The peg carries a sports motorcycle rider's boot. It stands out sideways from a 12 mm thick aluminium carrier.

- Carrier: a 16 mm H7 bore with a 0.4 mm edge chamfer, in a boss 27 mm across. An M10×30 countersunk screw comes through from behind, its head 0.2 mm below the back face.
- Load: 1.5 kN downwards, 48 mm from the carrier's face, without lasting bend.
- A brake lever sweeps past within 17 mm of the carrier. Stay inside a 26 mm circle there, with at least 1.5 mm to spare.
- The outer end takes a plastic cap: rim 24 mm, spigot 16.1 mm by 10 mm long, with a 16.6 mm barb starting 7 mm from the rim.
- Wet, muddy boots; road salt; gold finish; low weight.
- It must be possible to hold the peg while the screw is tightened to 45 Nm.
- 1,200 a year.

The load makes 72 Nm at the carrier, so the root joint comes first. A 16 mm spigot, 7 mm long, takes the shear, and the screw pulls a 22 mm root face onto the boss. That diameter leaves 2 mm inside the 26 mm circle; the 25 mm of the grip would leave only 0.5.

I turn the peg from 6061-T6 bar and anodise it. The M10 thread is 29 mm deep, and its mouth is opened to 14 mm to clear the screw's cone. Outside the carrier, the slimmest section is a groove 19 mm across, where bending is 57.8 Nm and the stress about 93 MPa.

Flats 19 mm apart take a spanner. The grip is knurled, with four fine grooves, and ends in a shallow cove that leaves a raised rim to keep the boot from sliding off.

A 16 mm bore, 40 mm deep, saves about 22 g. A 17 mm groove inside it catches the cap's barb.

The model, in FreeCAD:

```python
"""Footpeg. Diamond knurl on the grip and the rim, drawn smooth"""

import math

import FreeCAD as App
import Part
from FreeCAD import Vector

PITCH = {5: 0.8, 6: 1, 8: 1.25, 10: 1.5}
PEG_L, PEG_D, ROOT_D, ROOT_EDGE = 84, 25, 22, 0.2
PEG_BORE, PEG_BORE_DEPTH = 16, 40
PEG_SEAT_D = 16
PEG_SPIGOT_L = 7
PEG_PLAY = 0.04
PEG_SCREW = 10
PEG_THREAD = 29
PEG_MOUTH_D = 14
NECK_AT, NECK_W, NECK_DEPTH = 9.5, 4, 1.5
FLATS_AF, FLATS_FROM, FLATS_TO = 19, 14, 22
GRIP_FROM, GRIP_TO, COVE_TO, COVE_R = 25, 71, 81, 9
GROOVE_PITCH, GROOVE_W, GROOVE_DEPTH = 9, 1, 0.5
PEG_GROOVES = [GRIP_TO - k * GROOVE_PITCH for k in range(1, 5)]
BARB_AT = 7
CATCH_AT, CATCH_W, CATCH_D = BARB_AT - 0.3, 3, PEG_BORE + 1  # its groove in the bore


def core(d):
    return round(d - PITCH[d] + 0.01, 1)


def blind_thread(d, depth):
    """A tapped hole, drilled four pitches deeper than its thread."""
    drilled = Part.makeCylinder(core(d) / 2, depth + 4 * PITCH[d])
    return Part.makeCylinder(d / 2, depth).fuse(drilled)


root, grip, spigot = ROOT_D / 2, PEG_D / 2, (PEG_SEAT_D - PEG_PLAY) / 2
cove_depth = COVE_R - math.sqrt(COVE_R**2 - ((COVE_TO - GRIP_TO) / 2) ** 2)

outline = Part.makePolygon([Vector(x, 0, z) for x, z in [
    (grip, COVE_TO), (grip, PEG_L - 0.5), (grip - 0.5, PEG_L), (0, PEG_L), (0, -PEG_SPIGOT_L),
    (spigot - 0.5, -PEG_SPIGOT_L), (spigot, 0.5 - PEG_SPIGOT_L), (spigot, 0), (root - ROOT_EDGE, 0), (root, ROOT_EDGE),
    (root, GRIP_FROM - (grip - root)), (grip, GRIP_FROM), (grip, GRIP_TO),
]])
cove = Part.Arc(
    Vector(grip, 0, GRIP_TO),
    Vector(grip - cove_depth, 0, (GRIP_TO + COVE_TO) / 2),
    Vector(grip, 0, COVE_TO),
).toShape()
profile = Part.Face(Part.Wire(outline.Edges + [cove]))
peg = profile.revolve(Vector(0, 0, 0), Vector(0, 0, 1), 360)

neck = Part.makeTorus(root + NECK_W / 2 - NECK_DEPTH, NECK_W / 2, Vector(0, 0, NECK_AT))
peg = peg.cut(neck)
for z in PEG_GROOVES:
    groove = Part.makeTorus(grip + GROOVE_W / 2 - GROOVE_DEPTH, GROOVE_W / 2, Vector(0, 0, z))
    peg = peg.cut(groove)
for side in (1, -1):
    flat = Part.makeBox(
        PEG_D, PEG_D, FLATS_TO - FLATS_FROM,
        Vector(side * (FLATS_AF + PEG_D) / 2 - PEG_D / 2, -PEG_D / 2, FLATS_FROM),
    )
    peg = peg.cut(flat)

thread = blind_thread(PEG_SCREW, PEG_THREAD).translated(Vector(0, 0, -PEG_SPIGOT_L))
mouth = Part.makeCone(PEG_MOUTH_D / 2, 0, PEG_MOUTH_D / 2, Vector(0, 0, -PEG_SPIGOT_L))
bore = Part.makeCylinder(PEG_BORE / 2, PEG_BORE_DEPTH, Vector(0, 0, PEG_L - PEG_BORE_DEPTH))
peg = peg.cut(thread).cut(mouth).cut(bore)

catch = Part.makeCylinder(CATCH_D / 2, CATCH_W, Vector(0, 0, PEG_L - CATCH_AT - CATCH_W))

result = peg.cut(catch)
Part.show(result)
```
